One gasket should serve three places in a spraying robot, 150,000 a year in all. It keeps water out of the electronics: spilt or sprayed water, and at the filler also the tank's own, which stands against the joint while the robot hangs on a window. There is no pressure beyond a few centimetres of water.

- Between tank and filler, once: a round recess in the tank, 18.3 mm across and 1 mm deep, with a 10 mm hole in its floor. The filler's spout ends 2.7 mm above that floor. It is 16.5 mm outside and 10.9 mm inside.
- Between spray nozzle and cover, twice: a flat flange, 20.4 mm across, with a snout of 10.4 mm that is 1.2 mm high. The cover's wall stands about 2.8 mm from the flange, leans by 1°, and has a 10 mm hole.

The cover goes on last and blind, from above. It presses straight down on the tank's gasket, but its wall slides across those on the nozzles, with a bevel at its lower edge to lead them in. So the gasket must stay put and must not hold the cover up.

Both gaps are uneven and close blind, so the gasket must be very soft. I use closed-cell foam, which doesn't soak up water, with an adhesive back that holds it until the cover is on. A flat ring is cut on a steel-rule die, a cheap tool.

The foam is 4 mm thick. It is squeezed by 1.3 mm at the filler and about 1.2 mm at the nozzles, near a third in both places. That takes up the 1° lean and the tolerances of the mouldings, and pushes little on the cover.

The outside is 18 mm, which drops into the tank's recess with 0.15 mm to spare all round. The bore is 10 mm. It matches the tank's hole, and stretches slightly over the 10.4 mm snout, which centres it there. The ring is 4 mm wide, as wide as it is thick, so it doesn't tip over when it is pressed.

The model, in build123d:

```python
"""Filler gasket."""

from build123d import *

GASKET_D = 18
GASKET_BORE = 10
GASKET_T = 4


def tapered(outline, z0, z1, draft=0):
    """The outline's faces raised or sunk from z0 to z1, narrowing by the draft."""
    solids = [Solid.extrude(face.translate((0, 0, z0)), (0, 0, z1 - z0)) for face in outline.faces()]
    neutral = Plane((0, 0, z0), z_dir=(0, 0, z1 - z0))
    return [s.draft([f for f in s.faces() if abs(f.normal_at().Z) < 0.5], neutral, draft) if draft else s for s in solids]


def prism(outline, z0, z1, draft=0, mode=Mode.ADD):
    add(tapered(outline, z0, z1, draft), mode=mode)


def gasket_outline():
    return Face(Wire.make_circle(GASKET_D / 2), [Wire.make_circle(GASKET_BORE / 2)])


outline = gasket_outline()
thickness = GASKET_T

with BuildPart() as piece:
    prism(outline, 0, thickness)

result = piece.part
```
